Between the two ankle flanges of a knee exerciser hangs the bracket that carries the foot plate. The flanges' inner flats are 215 mm apart. At each, an 8 mm shoulder screw in a 10 mm bush forms the tilt axis. The near flange has 72 face teeth of 90 degrees between 20.8 and 24 mm radius, their crests 1.6 mm off its flat, to mesh by 0.6 mm, and an M6 clamp bolt with a 6.3 mm square neck, 17 mm from the axis on the knee side. Tilt must end at 30 degrees each way. The foot plate turns on a central M6 bolt in front of a 64 mm friction washer, whose back lies 68 mm from the tilt axis. The ball of the foot pushes with 300 N, 74 to 123 mm above that bolt, as the boot slides on its plate, or turned 30 degrees about it; only the near side resists tilting. Patients see it and staff wipe it. Make 1,500 a year.

A strip bent into a U does the job in one piece: laser-cut 5052-H32, which bends and polishes well. It is 68 mm high and 213 mm over the ears, so each ear stands 1 mm off its flange.

The back bends with 300 N × 208 mm / 4 = 15.6 N m, or 61 MPa beside the bolt hole. The tilting moment, at most 300 N × 123 mm = 37 N m, twists the near half with 65 MPa. Together that is 128 MPa at 5 mm thickness, and about 138 with the foot turned, against a yield of 193. Sheet of 4 mm would reach 201 MPa, and about 216 with the foot turned, which is 12% over the yield when the boot is slid right up. The back's inner face lies 68 mm from the tilt axis, against the friction washer.

Each corner is made of two 45 degree bends with 5 mm inside radius. Both ears are reamed in line to 10 mm after bending. To fill them, the bushes must be 6 mm long with their 1 mm flanges, not 5 mm; that is asked of the ankle's designer. The near ear has 72 grooves in its outer face and an arc slot 6.6 mm wide at 17 mm radius. The bolt's square neck meets the slot's ends at 30 degrees, so the slot is also the tilt stop.

The model, in build123d:

```python
"""Foot bracket. The origin is on the tilt axis, midway between the ears; X runs toward the foot plate, Y up and Z toward the near side."""

from math import acos, asin, atan2, copysign, cos, degrees, hypot, pi, radians, sin, sqrt, tan
from build123d import *

FOOT_RANGE = 30
SIDE = 118  # how far the cutting shapes reach from the middle, past the ears
CLEAR = {3: 3.4, 4: 4.5, 5: 5.5, 6: 6.6}
BUSH_D = 10
ANKLE_DISC_D = 48
ANKLE_FACE = 107.5
CLAMP_R = 17
TEETH = 72
TEETH_IN = 20.8
TEETH_MESH = 0.6
EAR_GAP = 1
EAR_FACE = ANKLE_FACE - EAR_GAP
NECK = 6.3
FOOT_BRACKET_THICK, FOOT_BRACKET_BEND, FOOT_BRACKET_HALF, EAR_R, EAR_LENGTH, FOOT_BRACKET_BACK = 5, 5, 34, 24, 46, 73


def chain(bends):
    """A face from (start, middle, end) of each arc, with straight lines between them."""
    edges, points = [], [p for bend in bends for p in bend]
    if sum(a.X * b.Y - a.Y * b.X for a, b in zip(points, points[1:] + points[:1])) < 0:
        bends = [bend[::-1] for bend in bends[::-1]]
    for (start, middle, end), following in zip(bends, bends[1:] + bends[:1]):
        if (end - start).length > 1e-6:
            edges.append(Edge.make_three_point_arc(start, middle, end))
        if (following[0] - end).length > 1e-6:
            edges.append(Edge.make_line(end, following[0]))
    return Face(Wire(edges))


def belt(circles):
    """The outline drawn taut round circles (x, y, r), anticlockwise; a negative r is a hollow."""
    normals, bends = [], []
    for (x0, y0, r0), (x1, y1, r1) in zip(circles, circles[1:] + circles[:1]):
        normals.append(atan2(y1 - y0, x1 - x0) - acos((r0 - r1) / hypot(x1 - x0, y1 - y0)))
    for k, (x, y, r) in enumerate(circles):
        sweep = (normals[k] - normals[k - 1]) % (2 * pi) - (2 * pi if r < 0 else 0)
        bends.append([Vector(x + r * cos(a), y + r * sin(a)) for a in (normals[k - 1] + sweep * f for f in (0, 0.5, 1))])
    return chain(bends)


def strip(start, heading, moves, low, high):
    """The section of a bent strip, from low to high on the left of a path. A move is a length, or (degrees to the left, radius)."""
    here, rims = Vector(*start), ([], [])
    left = lambda angle: Vector(-sin(radians(angle)), cos(radians(angle)))
    for move in [(0, 0), *moves, (0, 0)]:
        if isinstance(move, tuple):
            turn, radius = move[0], copysign(move[1], move[0])
            centre = here + left(heading) * radius
            for rim, offset in zip(rims, (low, high)):
                rim.append([centre - left(heading + turn * f) * (radius - offset) for f in (0, 0.5, 1)])
            heading += turn
            here = centre - left(heading) * radius
        else:
            here += left(heading - 90) * move
    return chain(rims[0] + [bend[::-1] for bend in rims[1][::-1]])


TEETH_OUT = ANKLE_DISC_D / 2


def groove_depth(r):
    """Of a 90 degree groove between two face teeth, under their crests."""
    return TEETH_MESH / 2 + pi * r / TEETH / 2


def face_grooves(crests, first):
    """Radial grooves under the plane of the crests; their roots slope, so that the flanks bear along their whole length."""
    ends = [Wire.make_polygon([(r, 0, -groove_depth(r)), (r, groove_depth(r), 0), (r, -groove_depth(r), 0)]) for r in (TEETH_IN - 1, TEETH_OUT + 1)]
    return [crests * Rot(0, 0, first + 360 * k / TEETH) * Solid.make_loft(ends, ruled=True) for k in range(TEETH)]


EAR_BEND = FOOT_BRACKET_BEND + FOOT_BRACKET_THICK
BEND_LEG = EAR_BEND * tan(radians(45 / 2))
FOOT_BRACKET_SLANT = FOOT_BRACKET_BACK - EAR_LENGTH
FOOT_BRACKET_RUNS = [EAR_R + EAR_LENGTH - BEND_LEG, FOOT_BRACKET_SLANT * sqrt(2) - 2 * BEND_LEG, 2 * (EAR_FACE - FOOT_BRACKET_SLANT - BEND_LEG)]


def ear_outline(length):
    return belt([(0, 0, EAR_R), (EAR_LENGTH - 12, 10 - FOOT_BRACKET_HALF, 10), (length, -FOOT_BRACKET_HALF, 0), (length, FOOT_BRACKET_HALF, 0), (EAR_LENGTH - 12, FOOT_BRACKET_HALF - 10, 10)])


def clamp_slot():
    """The square neck of the clamp bolt meets its ends at the limits of the foot's tilt."""
    half = FOOT_RANGE + degrees(asin(NECK / 2 / (CLAMP_R - NECK / 2 + 1.6)))
    start = Vector(-CLAMP_R, 0).rotate(Axis.Z, -half)
    with BuildSketch() as slot:
        add(strip((start.X, start.Y), -90 - half, [(2 * half, CLAMP_R)], -CLEAR[6] / 2, CLEAR[6] / 2))
        fillet(slot.vertices(), 1)
    return slot.face()


ear, slant, back = FOOT_BRACKET_RUNS
bend = (45, EAR_BEND)
plan = strip((-EAR_R, -EAR_FACE), 0, [ear, bend, slant, bend, back, bend, slant, bend, ear], 0, FOOT_BRACKET_THICK)
with BuildPart() as bracket:
    extrude(Plane.XZ * plan, FOOT_BRACKET_HALF, both=True)
    extrude(ear_outline(FOOT_BRACKET_BACK + 1), SIDE, both=True, mode=Mode.INTERSECT)
    extrude(clamp_slot(), SIDE, mode=Mode.SUBTRACT)  # in the near ear
    add(face_grooves(Pos(0, 0, EAR_FACE), 0), mode=Mode.SUBTRACT)
    Hole(BUSH_D / 2)  # H7
    with Locations(Plane.YZ):
        Hole(CLEAR[6] / 2)

result = bracket.part
```
